Inside a robot's hull, a flat panel and a side wall meet at a right angle. This part joins them at ten places in each robot. Measure from the inner corner where the two faces meet, and along the seam from the part's middle.

- Panel: two M8 screws, 25 mm each side of the middle, 20 mm from the wall's inner face.
- Wall: two M8 screws, also 25 mm each side of the middle, 20 mm from the panel's inner face.
- The screws reach 11.2 to 13.7 mm past the inner faces.
- All screws go in from outside, and nobody can reach behind.
- One joint may have to pass 2,060 N, the loaded robot's weight, when it is slung unevenly.
- Damp air; twenty a year.

Bent angles would need a captive nut at every hole, so I want solid metal with threads in it. A square bar gives two true faces at a right angle without any milling. I saw 30 mm bar of 6061-T6 into 80 mm lengths, which leaves 15 mm beyond each screw.

Both pairs of screws sit at the same places along the bar, so their holes cross, 20 mm in. The threads are 16 mm deep and the crossing bore starts at 16.6 mm. The longest screw ends at 13.7 mm, so the screws never meet.

The tap drill goes right through. Chips fall out, and the tap cannot hit a blind bottom. Even the shortest screws hold 11 mm of thread, ample in aluminium for 2,060 N. The pattern is the same from both faces, so either may lie against the panel. But the block can be fitted wrongly: turned round, it still screws to the first face, then stands 10 mm short of the second and shows its screws only plain 6.8 mm holes. So I mark the edge between the two threaded faces, and that edge goes into the corner.

CAD program (FreeCAD, mm):

```python
"""Corner block."""

import FreeCAD as App
import Part
from FreeCAD import Vector

CORE = {3: 2.5, 4: 3.3, 5: 4.2, 6: 5, 8: 6.8, 10: 8.5}  # tap drills
BAR, BAR_HOLE, BAR_END, BAR_TAP = 30, 20, 15, 16  # corner bars inside the seams
BARS = {"Corner block": ((-25, 25), (-25, 25)), "Nose bar": ((-75, -25, 0, 25, 75), (-50, 50)), "Belly bar": ((-100, -50, 0, 50, 100), (-75, 25, -25, 75)),
        "Stern block": ((-15, 15), (-15, 15))}  # panel screws, wall screws
Y, Z = Vector(0, 1, 0), Vector(0, 0, 1)


def sink(shape, spots, d, depth):
    """Holes into the shape from these places, each a point and a direction."""
    return shape.cut([Part.makeCylinder(d / 2, depth, at, way) for at, way in spots])


def tap(shape, spots, m, depth, drilled):
    shape = sink(shape, spots, m, depth)
    return sink(shape, spots, CORE[m], drilled)


def bar_length(name):
    return 2 * (max(BARS[name][0]) + BAR_END)


def bar_holes(name):
    panel, wall = BARS[name]
    return [(Vector(x, BAR_HOLE, 0), Z) for x in panel] + [(Vector(x, 0, BAR_HOLE), Y) for x in wall]


name = "Corner block"

length = bar_length(name)
bar = Part.makeBox(length, BAR, BAR, Vector(-length / 2, 0, 0))
bar = tap(bar, bar_holes(name), 8, BAR_TAP, BAR)

result = bar
Part.show(result)
```
